Behind the transom of a small electric boat, two aluminium bars, 208 × 24 mm, hold the bolts of the thruster's bracket. This part takes their load into the hull's sides and keeps water that follows the bolts out of the hull. In the transom's plane, measured down from its top on the centreline, the bars lie at 75 and 220 mm; each has open M8 holes 96 mm either side of centre, and bolt tips may stand 2 mm proud. The hull's sides are 133 mm off centre at 55 mm down and 111 mm at 240 mm down. Under full thrust the upper bar pulls aft with 1.1 kN and the lower one pushes forward with 1.55 kN; both reverse when going astern. Make 24 a year.

Both bars and both sides of the hull can be joined by one flat plate, so I cut a tapered one from 10 mm ASA sheet, 185 mm high and bonded over the bars. It spans from side to side, 266 mm at the top and 221 mm at the bottom. If the lower half of its two edges took the whole 1.55 kN, the adhesive would see 1,550 / (2 × 92 × 10) = 0.8 MPa.

The middle does little, so a window 80 mm high and up to 168 mm wide saves weight. It stays between the bars and leaves the plate whole over all four bolt holes.

There the plate is drilled blind, 11 mm across and 3 mm deep, on the side toward the bars. The tips have room, and even under the drill's point 3.7 mm of plastic remains as the seal. A through hole would let water in along the thread.

CAD program (CadQuery, mm):

```python
"""Transom core. Leads the thrust from the backing bars into the hull's sides, and closes their holes."""

import math
import cadquery as cq


def sin(a):
    return math.sin(math.radians(a))


def cos(a):
    return math.cos(math.radians(a))


def tan(a):
    return math.tan(math.radians(a))


def grid(xs, ys):
    return [(x, y) for x in xs for y in ys]


def pm(v):
    return (-v, v)


WALL = 4
BODY_AFT, BODY_FORE = 600, 1840  # the parallel body
HULL_HALF, HULL_RUN_R, HULL_ENTRY_R, FLARE = 158, 11000, 1500, 7
SEAT, BOND, GLUE_LINE = 0.05, 0.2, 1  # adhesive where a piece seats on a plate, where it seats on the skin, and where it takes up the forming tolerance
TRANSOM_Y = 22
SHEER = -5
RAKE = 3
TRANSOM = cq.Plane((0, TRANSOM_Y, SHEER), (1, 0, 0), (0, -cos(RAKE), -sin(RAKE)))
TRANSOM_BOLT_X, TRANSOM_ROWS = 96, (-75, -220)
TRANSOM_BOLTS = grid(pm(TRANSOM_BOLT_X), TRANSOM_ROWS)
BACKING_T = 12
CORE_T, CORE_ROWS, CORE_DEPTH, CORE_WINDOW = 10, (-55, -240), WALL + BOND + BACKING_T + SEAT, ((84, -108), (72, -188))
CORE_RELIEF = (11, 3)  # across and deep: blind, for the tips of the transom bolts where the skin is thin


def drilled(body, places, z, d, depth):
    """Cuts blind holes that end in the drill's point."""
    tool = (
        cq.Workplane("XZ")
        .polyline([(0, 1), (d / 2, 1), (d / 2, -depth), (0, -depth - d / 2 / tan(59))])
        .close()
        .revolve(360, (0, 0, 0), (0, 1, 0))
    )
    for x, y in places:
        body = body.cut(tool.translate((x, y, z)))
    return body


def trapezoid(shape, r):
    (top, high), (bottom, low) = shape
    return (
        cq.Sketch()
        .polygon([(-bottom, low), (bottom, low), (top, high), (-top, high), (-bottom, low)])
        .vertices()
        .fillet(r)
    )


def fall(along, r, gap):
    """How far a line gap off the skin lies inside a straight side or keel, along past the start of its arc."""
    return r - math.sqrt((r - WALL - gap) ** 2 - max(0, along) ** 2)


def half_room(y, z, gap=GLUE_LINE):
    inside = max(fall(BODY_AFT - y, HULL_RUN_R, gap), fall(y - BODY_FORE, HULL_ENTRY_R, gap))
    return HULL_HALF - inside / cos(FLARE) + (z - SHEER) * tan(FLARE)


corners = [TRANSOM.toWorldCoords((0, row, -CORE_DEPTH)) for row in CORE_ROWS]
outline = trapezoid([(half_room(p.y, p.z, BOND), row) for p, row in zip(corners, CORE_ROWS)], 4)
window = cq.Workplane("XY").placeSketch(trapezoid(CORE_WINDOW, 20)).extrude(CORE_T)
core = cq.Workplane("XY").placeSketch(outline).extrude(CORE_T).cut(window)
core = drilled(core, TRANSOM_BOLTS, CORE_T, *CORE_RELIEF)

result = core
```
